A felt gear that oils a drive rack hangs through a hatch in a horizontal plate, and a small oil cartridge feeds it from above; this part, 150 a year, carries both on one vertical axis and lifts out with the gear. The hatch is 100 mm long toward the rack and 86 mm wide; M8 threads stand 65 mm either side of its centre along its length, and the gear's working axis is 7 mm from that centre, toward the rack. Neighbouring plates leave 90 mm across the hatch, the cartridge has an M12 thread 9 mm long and the gear's hollow axle one 10 mm long, and the loads are only the felt's drag and the parts' weight.

Gear and cartridge share an axis and the axle is hollow, so a single M12 hole through the flange can hold both and pass the oil between them. Their threads take 9 and 10 mm, which sets the thickness at 20 mm and leaves 1 mm between the ends.

The flange is 160 mm long, so it bridges the 100 mm hatch and bears on 30 mm of plate at each end, where the two 9 mm screw holes are. Across the hatch it is 80 mm, which leaves 5 mm to each neighbour for lifting it out. It therefore leaves a slit up to 3 mm wide open at each side of the hatch.

The M12 hole is 7 mm off centre, to put the gear in mesh while the screws stay symmetrical about the hatch.

Bright flat bar in S235 needs only sawing, drilling and tapping, and is blackened.

The part in FreeCAD (millimetres):

```python
"""Oiler flange. The felt pinion hangs from it, and lifts out with it between the gearbox and the carriage plate."""

import FreeCAD as App
import Part
from FreeCAD import Vector

SIDES = (-1, 1)
DOWN = Vector(0, 0, -1)
OILER_FLANGE = (160, 80, 20)
OILER_SCREW_X = 65
UNMESH = 14  # the gear slides so far away from the rack before it lifts out; the hatch's centre lies halfway
CLEAR = {4: 4.5, 5: 5.5, 6: 6.6, 8: 9, 10: 11, 12: 13.5, 16: 17.5, 20: 22}
# kind, d, depth, along, spots
OILER_FLANGE_HOLES = [
    ("drill", CLEAR[8], OILER_FLANGE[2], DOWN, [Vector(s * OILER_SCREW_X, 0, OILER_FLANGE[2]) for s in SIDES]),
    ("tap", 12, OILER_FLANGE[2], DOWN, [Vector(UNMESH / 2, 0, OILER_FLANGE[2])]),
]


def drill(piece, table):
    """Cuts a table of holes."""
    for _, d, depth, along, spots in table:
        for spot in spots:
            piece = piece.cut(Part.makeCylinder(d / 2, depth, spot, along))
    return piece


length, width, height = OILER_FLANGE
piece = Part.makeBox(length, width, height, Vector(-length / 2, -width / 2, 0))
piece = drill(piece, OILER_FLANGE_HOLES)

result = piece
Part.show(result)
```
